- A 12.5 kg drone is lifted by a handle on its removable hood. Four of these carry that pull past a thin plastic deck to the frame.
- Datum: top face of the frame plate. The plate is 2 mm thick with a 4.5 mm hole, and an M4 × 8 screw comes up through it, set in medium threadlocker.
- At 58 mm above the datum lies the underside of a metal ring with a 5.4 mm hole. A hand-turned M4 screw comes down through it and reaches 6.2 mm below that face.
- The hand screw's clamping force must not bend the deck.
- Lift: 140 N in all, up to 38 N on one post, three times that in a snatch.
- The hood comes off at every battery change.
- 160 a year.

Pull and clamping force both run along one line, so this is a plain round rod with a thread in each end. At exactly 58 mm it touches plate and ring together. The hand screw's squeeze then runs straight down into the post, and the deck stays flat.

Strength does not set the diameter: 115 N is little for an M4 thread. The seat does. A 10 mm rod bears on a 2.3 mm wide ring around the 5.4 mm hole and keeps 3 mm of metal around the thread.

Both ends are tapped M4, 9 mm deep, so neither the 6.2 mm nor the 6 mm of screw can bottom. The middle stays solid. Opening the hand screw drags the round post the way that loosens the lower screw; the threadlocker there holds it. The upper thread stays dry.

I saw it a little long from 6061 bar, face both ends square to 58 mm in the lathe, drill and tap it in a jig, tumble it and anodise it. Plastic would be lighter, but its threads would wear with every battery change.

CAD program (build123d, mm):

```python
"""Deck post. Takes the handle's pull from a thumb screw straight down to the frame."""

from build123d import *

Z = Vector(0, 0, 1)
CUT = Mode.SUBTRACT
TAP_DRILL = {2.5: 2.05, 3: 2.5, 4: 3.3, 6: 5}
NECK_H = 81
GASKET_GAP = 2
RING_T = 3
DECK_T = 1.8
DECK_TOP = NECK_H + GASKET_GAP + DECK_T
PLATE_T, FRAME_H = 2, 20
PLATE_TOP = FRAME_H + PLATE_T
DECK_POST_D, DECK_POST_L = 10, DECK_TOP - DECK_T - RING_T - PLATE_TOP
DECK_POST_HOLES = [((0, 0, z), way, 4, 13, 9) for z, way in ((0, Z), (DECK_POST_L, -Z))]


def at(point, z=Z, x=None):
    return Location(Plane(Vector(point), x_dir=x, z_dir=z))


def rod(d, start, way, length, mode=Mode.ADD):
    with Locations(at(start, way)):
        Cylinder(d / 2, length, align=(Align.CENTER, Align.CENTER, Align.MIN), mode=mode)


def drilled(holes):
    for mouth, way, d, depth, tapped in holes:
        core = TAP_DRILL[d] if tapped else d
        rod(core, mouth, way, depth - 0.3 * core, CUT)
        if tapped:
            rod(d, mouth, way, tapped, CUT)


with BuildPart() as post:
    rod(DECK_POST_D, (0, 0, 0), Z, DECK_POST_L)
    drilled(DECK_POST_HOLES)

result = post.part
```
